The left wall closes one side of a four-wheel robot's welded hull and holds two wheel units, each of which can tilt it with 156 N m in a skidding turn. Measured on its outer face from axle height at mid-length (y to the rear, z up), it meets the floor at z -48.5, the end walls at y ±358.5, and a gasketed deck at z 151, whose M6 screws stand 16 mm inboard at y ±160, with 20 mm washers and 2.5 mm of float. Wheel housings sit at y ±285, with 82 mm spigots centred by separate reinforcing plates inside, and six M8 screws on a 110 mm circle; a side guard takes four M6 at y ±63, z 19 and 57; an M22 switch (y 0), an M20 socket (y -70) and an M16 socket (y 70) sit at z 122. It works in rain and mud; 100 a year.

The wall has to close the hull and pass the wheel loads on, while separate plates stiffen the wheel areas. So 2 mm S355 is enough, laser-cut with every hole in the flat and bent once.

- **Top flange:** 29 mm wide, turned inward. It seats the deck's gasket and takes the 20 mm washers, which reach 26 mm in. Its two 11 mm holes give M6 screws their 2.5 mm of float.
- **Wheel bores:** 83.5 mm, 1.5 mm over the spigot, because the plates do the centring.
- **M8 holes:** 9 mm, at 0, 40, 140, 180, 220 and 320°. At an even 60° the lowest would lie 47.6 mm below the axle and break out of the edge at 48.5. Here 8.6 mm of metal is left.
- **Length:** 716.6 mm, which leaves 0.2 mm at each end for fitting and welding.
- **Side guard:** four 8.7 mm holes for pressed-in M6 nuts, so nobody has to hold a nut inside.

The model, in CadQuery:

```python
"""Left wall."""

import math
import cadquery as cq

THIN = 1.5
SHEET = 2
WELD_GAP = 0.2
CLEAR = {3: 3.4, 4: 4.5, 5: 5.5, 6: 6.6, 8: 9, 10: 11}  # clearance holes
CLINCH = {3: (4.2, 6.3, 1.5), 4: (5.4, 7.9, 2), 5: (6.4, 8.7, 2), 6: (8.7, 11, 4)}  # hole, body, height
WHEELBASE = 570
TYRE_R = 160
HULL_X, HULL_Y, HULL_Z, HULL_H = 257, 360, 110, 201  # half width, half length, underside, height
HULL_FLANGE = 29
WALL_BORE = 83.5
SWITCH_Y, SWITCH_Z, SWITCH_HOLE = 0, 282, 22
INLET_Y, INLET_Z, INLET_HOLE = 70, 282, 20  # charge inlet
OUTLET_Y, OUTLET_HOLE = -70, 16  # accessory outlet: neither socket takes the other's plug
BAR_Z = 198
FOOT_SCREWS = (126, 38)
HULL_TOP = HULL_Z + HULL_H
SIDE_SCREW_X, SIDE_SCREW_Y = 241, 160
FLOAT_HOLE = 11
HOUSING_PCD = 110
HOUSING_ANGLES = (0, 40, 140, 180, 220, 320)


def sin(degrees):
    return math.sin(math.radians(degrees))


def cos(degrees):
    return math.cos(math.radians(degrees))


def grid(x, y):
    """The corners of a centred rectangle; two points if one pitch is 0."""
    return sorted({(i * x / 2 + 0.0, j * y / 2 + 0.0) for i in (-1, 1) for j in (-1, 1)})


def circle_of(pcd, angles=(45, 135, 225, 315)):
    return [(pcd / 2 * cos(a), pcd / 2 * sin(a)) for a in angles]


FLOOR_Z = HULL_Z + THIN


def make_right_wall():
    """Origin: the outer face, at axle height."""
    low, high = FLOOR_Z - TYRE_R, HULL_TOP - TYRE_R
    axles = grid(WHEELBASE, 0)
    return (
        cq.Workplane("XZ")
        .moveTo(0, low)
        .lineTo(0, high - 2 * SHEET)
        .tangentArcPoint((-2 * SHEET, high), relative=False)
        .lineTo(-HULL_FLANGE, high)
        .lineTo(-HULL_FLANGE, high - SHEET)
        .lineTo(-2 * SHEET, high - SHEET)
        .tangentArcPoint((-SHEET, high - 2 * SHEET), relative=False)
        .lineTo(-SHEET, low)
        .close()
        .extrude(HULL_Y - THIN - WELD_GAP, both=True)
        .edges("|X").edges("<Z").fillet(SHEET)
        .copyWorkplane(cq.Workplane("YZ"))
        .pushPoints(axles)
        .hole(WALL_BORE, SHEET)
        .pushPoints([(y + dy, z + dz) for y, z in axles for dy, dz in circle_of(HOUSING_PCD, HOUSING_ANGLES)])
        .hole(CLEAR[8], SHEET)
        .pushPoints([(y, z + BAR_Z - TYRE_R) for y, z in grid(*FOOT_SCREWS)])
        .hole(CLINCH[6][0], SHEET)
        .copyWorkplane(cq.Workplane("XY", origin=(SIDE_SCREW_X - HULL_X, 0, high)))
        .pushPoints(grid(0, 2 * SIDE_SCREW_Y))
        .hole(FLOAT_HOLE, SHEET)
    )


# main switch, charge and accessory sockets
result = (
    make_right_wall()
    .copyWorkplane(cq.Workplane("YZ"))
    .pushPoints([(-SWITCH_Y, SWITCH_Z - TYRE_R)])
    .hole(SWITCH_HOLE + 0.4, SHEET)
    .pushPoints([(-INLET_Y, INLET_Z - TYRE_R)])
    .hole(INLET_HOLE + 0.4, SHEET)
    .pushPoints([(-OUTLET_Y, INLET_Z - TYRE_R)])
    .hole(OUTLET_HOLE + 0.4, SHEET)
)
```
